Each end of a rodless cylinder's piston needs a part that bears in the bore, carries two seals and lays a sealing band back in place. 6,000 a year. Lengths are outward from the end face of the piston's metal tube.

- Bore 25 mm, aluminium, greased, 5 to 60 °C, 0.5 m/s.
- Tube: 12.2 mm inside, 23.4 mm outside, with two 5 mm side holes 26 mm inside the face. A magnet stack begins 29.1 mm inside.
- Piston seal: on a 17 mm seat, 4 mm long.
- Cushion seal: 14.6 mm across when free, 3.2 mm long, facing outward.
- A spigot up to 8.1 mm across enters to 1 mm from the face.
- A band 6 mm wide lies 1.1 mm below its seat at the face and reaches the seat at 11.5 mm.
- A bumper stops the piston at 22 mm.
- Loads: about 330 N sideways; about 570 N inward at the cushion's peak.

It slides, snaps and has an intricate shape, so I mould it in acetal. The lands and the piston seal's seat are then turned, which removes split lines and lets the lands be graded to the bore.

Three lands, 24.8 mm across, carry 330 / (24.8 x 7.2) = 1.8 MPa, with grease grooves between them. Of their 0.2 mm of play, heat takes about 0.09 at 60 °C.

Thrust goes through a shoulder on the tube's face: 570 N on about 100 mm² is 6 MPa. The 12.24 mm plug is a light press. Two arms, 1.5 mm thick, snap into the side holes; their barbs' corners make them bend about 0.7 mm over 9.4 mm, a strain near 2%, which acetal bears for a snap made once, and they only keep the ring from coming off.

A channel 6.3 mm wide follows the band's curve, centres it and lays it back. The well takes the spigot and keeps the plug's wall near 2 mm. Two lugs at the nose hold the cushion seal, with a window behind each.

The part in OpenSCAD (millimetres):

```openscad
/*
Guide ring. The moulding has stock on its lands and on the piston seal's seat.

y runs outward from the middle of the carriage, and so of the piston's tube; the tube's end face is at y = 36.
*/

$fn = 96;
eps = 0.01;

BORE = 25;
HOME = 101;  // the cylinder's end face to the carriage's middle, at the end of the stroke
PLAY = 0.1;
INNER_W = 6;
FLAT = sqrt(BORE^2 - INNER_W^2) / 2;  // the inner band's underside
WAVE = 47.5;
FOOT = 0.25;
INNER_LIFT = -4.5;
SPIGOT_FACE = 41.5;
BUMPER_T = 1.5;
TUBE_END = 36;
TUBE_BORE = 12.2;
BARB = 0.6;
CATCH_PLAY = 0.5;
LAND_D = 24.8;  // lands are turned in grades of 0.1 to suit the extruded bore, with room to grow at 80 C; the middle one is drawn
NOSE = HOME - SPIGOT_FACE - BUMPER_T;
NOSE_R = 11;
MOUTH_R = 7;
MOUTH_FLOOR = 53.5;
LUG_T = 1.2;
LUG_Z = 5.8;
WINDOW_W = 8.4;
SEAL_FRONT = 52;
SEAL_BACK = 47.5;
SEAL_ROOT = 8.5;
LAND_W = 2.7;
LAND_GAP = 1.7;
FLANK = 0.15;
PLUG_D = TUBE_BORE + 0.04;  // the plug is a light press fit
PLUG_END = 21;
GUIDE_W = INNER_W + 0.3;
WELL_R = 5;  // room for the spigot
WELL_FLOOR_R = 4;
WELL_END = 23.5;
ARM_X = 4.5;
ARM_R = 6;
ARM_W = 6;
ARM_END = 7;
CATCH_Y = 10;
CATCH_HOLE = 5;

// The cross section at y, extruded toward -y.
module across(y, length) {
    translate([0, y, 0])
        rotate([90, 0, 0])
            linear_extrude(length)
                children();
}

// A body of revolution from [radius, length] points.
module turned(profile) {
    rotate([-90, 0, 0])
        rotate_extrude()
            polygon(profile);
}

// The radius of a band's foot.
function foot_radius(lift) = FOOT * (WAVE^2 + lift^2) / (2 * abs(lift));

// How far a band's foot stands off its seat at y from the carriage's middle.
function wave(lift, y) =
    let (foot = foot_radius(lift))
    sign(lift) * (foot - sqrt(foot^2 - (WAVE - y)^2));

// A square snap catch on a face at x, d across its corners; its ramp runs out toward -y.
module barb(face, rise, y, z, d) {
    half = d / sqrt(8);
    translate([0, 0, z])
        linear_extrude(2 * half, center = true)
            polygon([
                [face - rise, y - half],
                [face - rise, y + half],
                [face + rise, y + half],
                [face + rise, y + half / 2],
                [face, y - half]
            ]);
}

// Points along an arc of a band's wave.
function band_line(level, lift, start, end, steps = 16) = [
    for (i = [0:steps])
        let (y = start + (end - start) * i / steps)
        [y, level + wave(lift, y)]
];

stock = 0;

r = LAND_D / 2 + stock;
root = SEAL_ROOT + stock;

// three bearing lands, with grease grooves between them
lands = [
    for (k = [2:-1:0])
        let (front = SEAL_BACK - k * (LAND_W + LAND_GAP))
        each [
            [SEAL_ROOT, front - LAND_W],
            [r, front - LAND_W + FLANK],
            [r, front - FLANK],
            [k == 0 ? root : SEAL_ROOT, front]
        ]
];

module body() {
    turned([
        [0, ARM_END],
        [ARM_R, ARM_END],
        [ARM_R, PLUG_END],
        [PLUG_D / 2, PLUG_END + 1],
        [PLUG_D / 2, TUBE_END],
        each lands,
        [root, SEAL_FRONT],
        [NOSE_R, SEAL_FRONT + FLANK],
        [NOSE_R, NOSE - 1],
        [NOSE_R - 0.5, NOSE],
        [MOUTH_R, NOSE],
        [MOUTH_R, MOUTH_FLOOR],
        [WELL_R, MOUTH_FLOOR],
        [WELL_FLOOR_R, WELL_END],
        [0, WELL_END]
    ]);
}

// the channel that centres the inner band and lays it back
module channel() {
    rotate([90, 0, 90])
        linear_extrude(GUIDE_W, center = true)
            polygon([
                each band_line(FLAT - PLAY, INNER_LIFT, (1 - FOOT) * WAVE, WAVE),
                [WAVE, BORE],
                [(1 - FOOT) * WAVE, BORE]
            ]);
}

// two snap arms are left of the plug
module around_arms() {
    across(PLUG_END, PLUG_END - ARM_END + eps)
        difference() {
            circle(r);
            for (side = [1, -1])
                translate([side * (ARM_X + r / 2), 0])
                    square([r, ARM_W], center = true);
        }
}

// lugs over the cushion seal, each with a window behind it
module lugs() {
    across(NOSE, LUG_T)
        difference() {
            circle(MOUTH_R + 1);
            square([BORE, 2 * LUG_Z], center = true);
        }
}

module window() {
    across(NOSE - LUG_T, NOSE - LUG_T - MOUTH_FLOOR)
        square([WINDOW_W, BORE], center = true);
}

difference() {
    union() {
        difference() {
            body();
            channel();
            around_arms();
        }
        for (side = [1, -1])
            barb(side * (ARM_R - 0.4), side * (BARB + 0.4), CATCH_Y, 0, CATCH_HOLE - CATCH_PLAY);
        lugs();
    }
    window();
}
```
